Two towers in a wafer box each spread up to 50 l/min of nitrogen evenly over 25 wafers, and this is a tower's rear half, 60,000 a year. Measured from the gas port's axis at the floor, it meets a polycarbonate front half in the upright plane through that axis, 26 mm wide and from 9.5 to 253.5 mm up; the front half has 2 mm walls, slots and a half-round notch of 5.2 mm radius in its floor for the foot, and a porous strip 20.6 mm wide lies in that half from 3.5 to 5.5 mm ahead of the joint. Gas arrives through a rubber seal with a 10.2 mm bore, from 8 mm below the floor to 1.5 mm above, the box's rear wall offers a 3 mm hole 7.8 mm deep with its mouth 15 mm behind and 242.5 mm up, and that wall comes as close as 15.5 mm behind the axis.

Even flow needs the same pressure at the top as at the foot, so the passage is made wide. With a body 15 mm deep it is about 300 mm², and 50 l/min rises at 2.8 m/s; the pressure tied up in that speed is only 0.5 x 1.15 x 2.8² = 4.5 Pa. The foot's 6.6 mm bore disturbs this more: gas leaves it at 24 m/s, and as the jet slows the pressure rises up the tower by about 1.15 x 2.8 x (24 - 2.8) = 68 Pa. Even flow therefore rests on the porous strip, which must drop some 700 Pa at 50 l/min to keep the wafers' shares within about 10%. The part is injection moulded in PC, so it can be welded ultrasonically to the PC front half. Its walls are 2 mm, but the tongues thicken the sides to 3.7 mm, and these take about (3.7/2)² = 3.4 times as long to cool. Two flat joint faces would rub over their whole 2 mm width, and melt late and in patches. So a ridge 0.5 mm high with a 60° tip runs along the middle of this one, from one side of the foot round to the other. It melts first, and its section of 0.14 mm² spreads over the 2 mm face as a film some 0.07 mm thick.

- **Foot:** a 10.4 mm spigot squeezes the seal by 0.1 mm a side. Its bore is 6.6 mm, formed by a slide.
- **Tongues:** one along each side reaches 3.25 mm into the front half. They line up the two halves sideways for welding (the welding nest must set the height, as the front half can slide some 3 mm along them) and stop 0.25 mm behind the porous strip, which keeps it in place.
- **Peg:** a short spigot in rubber would let a tower this tall tilt. A 3 mm peg near the top presses into the rear wall and holds it upright.

The part in build123d (millimetres):

```python
"""Tower back."""

from functools import cache
from math import radians, tan
from build123d import *

MID = 166.5
DRAFT = 0.6
SLOPE = tan(radians(DRAFT))
PEG_D, PRESS = 3, 0.1  # moulded pegs, and how far their ribs are crushed
CUT = Mode.SUBTRACT
WALL = 3.5
HALF_H = 139
INLETS = [(-94, 141), (94, 141)]
INLET_Z = MID - HALF_H + WALL + INLETS[0][1] * SLOPE
TOWER_W = 26
TOWER_Z = (42, 286)
TOWER_FRONT = 7.5
TOWER_BACK = 15
FOOT_D = 14
TOWER_WALL = 2
RIDGE_H = 0.5  # of the ridge that melts in the weld
SPIGOT_D = 10.4
SEAL_H = 8
SEAL_LIP = 1.5
STRIP_T = 2
STAY_Z, STAY_L = 275, 7  # a peg on the tower's back, pressed into a socket on the rear wall
STRIP_Z = (TOWER_Z[0] + 4.3 - INLET_Z, TOWER_Z[1] - 2.5 - INLET_Z)


def mirrored(half):
    """Points of a right half, closed by the left one."""
    return [*half, *[(-x, *rest) for x, *rest in reversed(half)]]


def polygon(points):
    """A face; a third number rounds that corner."""
    with BuildSketch() as s:
        Polygon(*[at[:2] for at in points], align=None)
        for x, y, r in (at for at in points if len(at) == 3):
            fillet(s.vertices().sort_by_distance((x, y, 0))[0], r)
    return s.face()


def prism(points, plane, amount, taper=0, both=False):
    """A polygon on a plane, extruded along that plane's normal."""
    with BuildPart() as p:
        with BuildSketch(plane):
            add(polygon(points))
        extrude(amount=amount, dir=plane.z_dir, taper=taper, both=both)
    return p.part


def turned(points):
    """A section (r, z) revolved about Z."""
    with BuildPart() as p:
        with BuildSketch(Plane.XZ):
            add(polygon(points))
        revolve(axis=Axis.Z)
    return p.part


def peg(d, z0, z1):
    """A drafted peg with its root at z0. Four sharp ribs crush in a drafted hole of the same d, and so don't split it."""
    r, neck = (d + PRESS) / 2, z1 - 0.8 * (1 if z1 > z0 else -1)
    with BuildPart() as p:
        with BuildSketch(Plane((0, 0, z0), (1, 0, 0), (0, 0, z1 - z0))):
            RegularPolygon(r + 0.06, 4)
            Circle(r - 0.25)
        extrude(amount=abs(z1 - z0), taper=DRAFT)
        add(turned([(0, z0), (r, z0), (r - abs(neck - z0) * SLOPE, neck), (r - 0.5, z1), (0, z1)]), mode=Mode.INTERSECT)
    return p.part


def boss(d, z0, z1):
    """A drafted round boss or core pin from z0, d across at its free end z1."""
    return turned([(0, z0), (d / 2 + abs(z1 - z0) * SLOPE, z0), (d / 2, z1), (0, z1)])


def tower_box(deep, side, inset):
    """The front (side -1) or back of the tower's body, so far inside its skin. The origin lies on the floor."""
    low, high = (z - INLET_Z for z in TOWER_Z)
    with BuildPart() as p:
        outline = mirrored([(FOOT_D / 2 + 1 - inset / 2, low + inset), (TOWER_W / 2 - inset, low + 3 + inset * 0.6), (TOWER_W / 2 - inset, high - inset)])
        add(prism(outline, Plane.XZ, side * (inset - deep), taper=1))
        fillet(p.faces().sort_by(Axis((0, 0, 0), (0, side, 0)))[-1].edges(), 2.5 - inset)
    return p.part


def tower_foot():
    r, collar, low = SPIGOT_D / 2, FOOT_D / 2, TOWER_Z[0] - INLET_Z
    return turned([(0, -SEAL_H), (r - 0.5, -SEAL_H), (r, 1 - SEAL_H), (r, SEAL_LIP), (collar, SEAL_LIP),
                   (collar, low - 0.8), (r, low - 0.8), (r, low + 1.7), (0, low + 1.7)])


def foot_bore():
    return boss(6.6, -SEAL_H, TOWER_Z[0] - INLET_Z + 3)


def weld_ridge():
    """Straight runs with a 60 degree tip along the middle of the joint face, from one side of the foot round to the other."""
    low, high = (z - INLET_Z for z in TOWER_Z)
    x, half = (TOWER_W - TOWER_WALL) / 2, 2 * RIDGE_H * tan(radians(30))
    line = [Vector(u, 0, z) for u, z in mirrored([(SPIGOT_D / 2, low + 1), (FOOT_D / 2 + 0.5, low + 1), (x, low + 3.6), (x, high - 1)])]
    section = [(RIDGE_H, 0), (-RIDGE_H, half), (-RIDGE_H, -half)]  # its root is sunk in the wall
    return [prism(section, Plane((a + b) / 2, (0, -1, 0), b - a), (b - a).length / 2 + 0.2, both=True) for a, b in zip(line, line[1:])]


@cache
def make_tower_back():
    x, y = TOWER_W / 2 - TOWER_WALL, TOWER_WALL + STRIP_T + 0.25 - TOWER_FRONT
    with BuildPart() as p:
        add(tower_box(TOWER_BACK, 1, 0))
        add(tower_box(TOWER_BACK, 1, TOWER_WALL), mode=CUT)
        add(tower_foot())
        add(foot_bore(), mode=CUT)
        add(weld_ridge())
        for s in (1, -1):  # tongues that locate the front half and hold the porous strip
            root = [(x - 1.95, TOWER_BACK - TOWER_WALL, 1), (x - 4, TOWER_BACK - TOWER_WALL), (x - 4, TOWER_BACK - 1), (x + 0.2, TOWER_BACK - 1)]
            tongue = [(x - 0.15, y), (x - 1.7, y), *root, (x + 0.2, 0), (x - 0.1, 0)]
            add(prism([(s * u, *rest) for u, *rest in tongue], Plane.XY.offset(STRIP_Z[0] + 3), STRIP_Z[1] - STRIP_Z[0] - 6))
        add(Pos(0, 0, STAY_Z - INLET_Z) * Rot(-90, 0, 0) * peg(PEG_D, TOWER_BACK, TOWER_BACK + STAY_L))
    return p.part


result = make_tower_back()
```
